This is the pulsing valve of a pool cleaner driven by pump suction. Flow must pinch it nearly shut, and hose suction in the chamber round it must pull it open, about six times a second.

Heights are from the flat ledge it sits on, which has a 39 mm bore and is 51.8 mm across. A chamber tube, 43.2 mm inside and 47.2 mm outside, presses down from 3.8 mm; its bore narrows to 40.4 mm at 135 mm. From above comes a 24.4 mm pipe, its end at 114.7 mm and its shoulder at 130.7 mm, with a bead 0.35 mm proud at 118.2 mm. A stiff ring of 29.1 mm bore backs the joint from 121.2 to 126.2 mm.

Flow is 3 to 6.4 m³/h of chlorinated water at up to 0.5 bar, with dirt up to 5 mm. We need 50,000 a year.

The walls must bend millions of times, seal at both ends and let dirt through. I mould one tube in soft TPU, with no hinge or sliding face.

The waist is 32 × 9.4 mm inside and 48 mm long, with a nominal 1.5 mm wall. At 6.4 m³/h the water passes its 236 mm² at 7.5 m/s, which lowers the pressure by 0.28 bar and draws the flat sides in. Open, it clears 5 mm dirt.

A rib runs along each fold. Five ribs on each side of the outlet cone keep it from caving in with the waist.

The flange and its bead are 4.5 mm high, squeezed into 3.8 mm on the ledge. Two ribs of 44 mm grip the 43.2 mm chamber bore. The outlet is 23.6 mm inside, so it stretches over the pipe, and has grooves for bead and ring.

The mould splits along the folds. The part is stripped off two cores that meet in the waist.

The model, in FreeCAD:

```python
"""Diaphragm. z = 0 is the flange's underside, 0.7 mm above the ledge: add 0.7 to z for the brief's heights. Values in _S are stations along the cleaner's tube; less DIA_S they give z."""

import math
import FreeCAD as App
import Part
from FreeCAD import Vector

SEAT_R = 19.5
DIA_S = 33
DIA_L = 130
DIA_WALL = 1.5
DIA_FLANGE_T, DIA_FLANGE_R, DIA_BEAD, DIA_SQUEEZE = 3.5, 24.5, 1, 0.4  # the chamber tube presses the flange's bead onto the ledge; DIA_SQUEEZE is how far the two seal ribs stand over its bore's radius
DIA_INLET_R, DIA_OUTLET_R, WAIST_W, WAIST_H = 16.5, 12.1, 32, 9.4  # inside
DIA_START, WAIST_FROM, WAIST_TO, DIA_END, DIA_SECTIONS = 12, 42, 90, 114, 18
DIA_COLLAR_R, DIA_GRIP, DIA_GROOVE_R, DIA_FOLD_R = 15.8, 0.4, 14.2, 18.8
DIA_RIBS, DIA_RIB_PITCH, DIA_RIB_FROM = 5, 4.6, 96
RING_S = 153.5
RING_W = 5
INNER_R = 12.2
INNER_BEAD_S = 150.5
INNER_BEAD = 0.35
LOCATOR_BORE_R = 21.6
LOCATOR_WALL = 2


def half_section(points):
    """A section to revolve about z, from (radius, z) corners."""
    corners = [Vector(r, 0, z) for r, z in points]
    return Part.Face(Part.makePolygon(corners + corners[:1]))


def waist_section(z):
    """Half the width and half the height of the diaphragm's bore at z; it eases from round to flat and back."""
    ease = lambda start, end: (t := min(max((z - start) / (end - start), 0), 1)) * t * (3 - 2 * t)
    inlet, outlet = ease(DIA_START, WAIST_FROM), ease(WAIST_TO, DIA_END)
    return [DIA_INLET_R + (flat - DIA_INLET_R) * inlet + (DIA_OUTLET_R - flat) * outlet for flat in (WAIST_W / 2 + 0.001, WAIST_H / 2)]


def waist(wall=0):
    """The diaphragm's thin part, solid: its bore, grown by a wall that is measured square to the slope."""
    sections = []
    for k in range(DIA_SECTIONS):
        z = DIA_START + (DIA_END - DIA_START) * k / (DIA_SECTIONS - 1)
        wide, high = (r + wall * math.hypot(1, after - before) for r, before, after in zip(waist_section(z), waist_section(z - 0.5), waist_section(z + 0.5)))
        ellipse = Part.Ellipse(Vector(0, wide + 0.001, z), Vector(-high, 0, z), Vector(0, 0, z))
        sections.append(Part.Wire([ellipse.toShape()]))
    return Part.makeLoft(sections, True, False, False, 8)


def diaphragm_bore():
    """The water's way through the diaphragm, with the groove for the inner pipe's bead."""
    outlet, groove = INNER_R - DIA_GRIP, INNER_BEAD_S - DIA_S
    bore = waist()
    bore = bore.fuse(half_section([(0, 0), (SEAT_R, 0), (DIA_INLET_R + 1, 2.5), (DIA_INLET_R + 0.2, DIA_START), (0, DIA_START)]).revolve(Vector(0, 0, 0), Vector(0, 0, 1), 360))
    bore = bore.fuse(half_section([(0, DIA_END), (INNER_R, DIA_END), (outlet, DIA_END + 1), (outlet, groove - 1.6), (outlet + INNER_BEAD, groove - 0.4), (outlet + INNER_BEAD, groove + 0.4),
                                   (outlet, groove + 1), (outlet, DIA_L - 1.5), (INNER_R + 0.6, DIA_L), (0, DIA_L)]).revolve(Vector(0, 0, 0), Vector(0, 0, 1), 360))
    return bore


inlet, outlet, ring = DIA_INLET_R + DIA_WALL, DIA_OUTLET_R + DIA_WALL, RING_S - DIA_S
land, crest, bead = LOCATOR_BORE_R - 1.1, LOCATOR_BORE_R + DIA_SQUEEZE, LOCATOR_BORE_R + LOCATOR_WALL / 2
seal_ribs = [p for z in (5.5, 8.2) for p in ((land, z - 1), (crest, z - 0.2), (crest, z + 0.2), (land, z + 1))]
diaphragm = waist(DIA_WALL)
diaphragm = diaphragm.fuse(half_section([(0, 0), (bead - 0.9, 0), (bead - 0.25, -DIA_BEAD), (bead + 0.25, -DIA_BEAD), (bead + 0.9, 0), (DIA_FLANGE_R - 0.5, 0), (DIA_FLANGE_R, 0.5),
                                         (DIA_FLANGE_R, DIA_FLANGE_T), (land, DIA_FLANGE_T), *seal_ribs, (inlet + 0.2, DIA_START), (0, DIA_START)]).revolve(Vector(0, 0, 0), Vector(0, 0, 1), 360))
diaphragm = diaphragm.fuse(half_section([(0, DIA_END), (outlet + 0.6, DIA_END), (DIA_COLLAR_R, DIA_END + 2.5), (DIA_COLLAR_R, ring - 0.3), (DIA_GROOVE_R, ring), (DIA_GROOVE_R, ring + RING_W),
                                         (DIA_COLLAR_R - 0.4, ring + RING_W + 0.3), (DIA_COLLAR_R - 0.4, DIA_L - 2), (DIA_GROOVE_R, DIA_L), (0, DIA_L)]).revolve(Vector(0, 0, 0), Vector(0, 0, 1), 360))
# a rib along each fold
edge = [(inlet - 1, DIA_START + 8), (DIA_FOLD_R, WAIST_FROM - 6), (DIA_FOLD_R, DIA_RIB_FROM), (outlet - 0.6, DIA_END + 1)]
corners = [Vector(-1, y, z) for y, z in edge] + [Vector(-1, -y, z) for y, z in reversed(edge)]
diaphragm = diaphragm.fuse(Part.Face(Part.makePolygon(corners + corners[:1])).extrude(Vector(2, 0, 0)))
# ribs that keep the outlet cone from caving in
for k in range(DIA_RIBS):
    y = (k - (DIA_RIBS - 1) / 2) * DIA_RIB_PITCH
    high = math.sqrt((outlet + 0.4) ** 2 - y ** 2)
    edge = [(WAIST_H / 2, DIA_RIB_FROM), (high - 1.5, DIA_RIB_FROM + 7), (high, DIA_END + 1)]
    corners = [Vector(x, y - 0.8, z) for x, z in edge] + [Vector(-x, y - 0.8, z) for x, z in reversed(edge)]
    diaphragm = diaphragm.fuse(Part.Face(Part.makePolygon(corners + corners[:1])).extrude(Vector(0, 1.6, 0)))
diaphragm = diaphragm.cut(diaphragm_bore()).removeSplitter()

result = diaphragm
Part.show(result)
```
